Two round circuit boards, 8.1 mm across and 0.8 mm thick, are stacked on one axis inside a small servo. Five of the pins that join them need a holder that keeps them upright and sets the boards apart.

- Gap between the boards: 2.1 mm.
- Pins: tinned brass, 0.4 mm across and 4.5 mm long, on a 3.1 mm radius at 150, 170, 190, 210 and 256°, standing out equally at both ends.
- At 233° a capacitor on the lower board needs a space 1.2 mm wide along the circle and 0.6 mm high.
- The middle of the boards is full of components, and nothing may stand out past the boards' edge.
- The pins are soldered to both boards with the holder in place. The boards run warm.
- The holder must insulate; the pins carry up to 3.3 V.
- 3,000 a year.

Soldering decides the material. Each pin takes heat right beside the plastic, and the holder must still keep its place and height, so it is PPS with 40% glass. It is moulded round the five pins, which stand in the mould. The mould sets their positions, and the plastic grips them without a press fit or glue. Each 0.4 mm pin still has to be put into its hole in the mould, 15,000 of them a year.

The body is a curved bar along the pin circle, 1.2 mm wide, with round ends. It leaves 0.4 mm of plastic on each side of a pin and 0.68 mm between neighbours at 20°. It lies between radii of 2.5 and 3.7 mm, so the middle stays free and the outer side is 0.35 mm inside the boards' edge.

Its height is the 2.1 mm gap itself, so the boards rest on its two faces. A notch 1.2 mm wide and 0.6 mm high at 233° bridges the capacitor, in the long stretch between the last two pins.

The model, in OpenSCAD:

```openscad
// Left header.

$fn = 96;

BOARD_GAP = 2.1;
PAD_R = 3.1;
LINK_D = 0.4;
HEADER_W = 1.2;
// over a capacitor on the lower board, which lies at z = 0
HEADER_RELIEF_AT = 233;
HEADER_RELIEF_W = 1.2;
HEADER_RELIEF_H = 0.6;
LEFT_LINKS = [["INW", 150], ["INV", 170], ["INU", 190], ["ANGLE", 210], ["GND", 256]];

eps = 0.01;

function polar(r, angle) = r * [cos(angle), sin(angle)];

// A band along the pad circle, with round ends.
module pad_arc(first, last, width) {
    steps = 48;
    sweep = last - first;
    polygon(concat(
        [for (i = [0:steps]) polar(PAD_R + width / 2, first + sweep * i / steps)],
        [for (i = [0:steps]) polar(PAD_R - width / 2, last - sweep * i / steps)]
    ));
    for (angle = [first, last])
        rotate(angle) translate([PAD_R, 0]) circle(d = width);
}

angles = [for (link = LEFT_LINKS) link[1]];

difference() {
    linear_extrude(BOARD_GAP) pad_arc(min(angles), max(angles), HEADER_W);

    if (min(angles) < HEADER_RELIEF_AT && HEADER_RELIEF_AT < max(angles))
        rotate(HEADER_RELIEF_AT) translate([PAD_R, 0, 0])
            cube([2 * HEADER_W, HEADER_RELIEF_W, 2 * HEADER_RELIEF_H], center = true);

    for (angle = angles)
        translate(concat(polar(PAD_R, angle), [-eps]))
            cylinder(d = LINK_D, h = BOARD_GAP + 2 * eps);
}
```
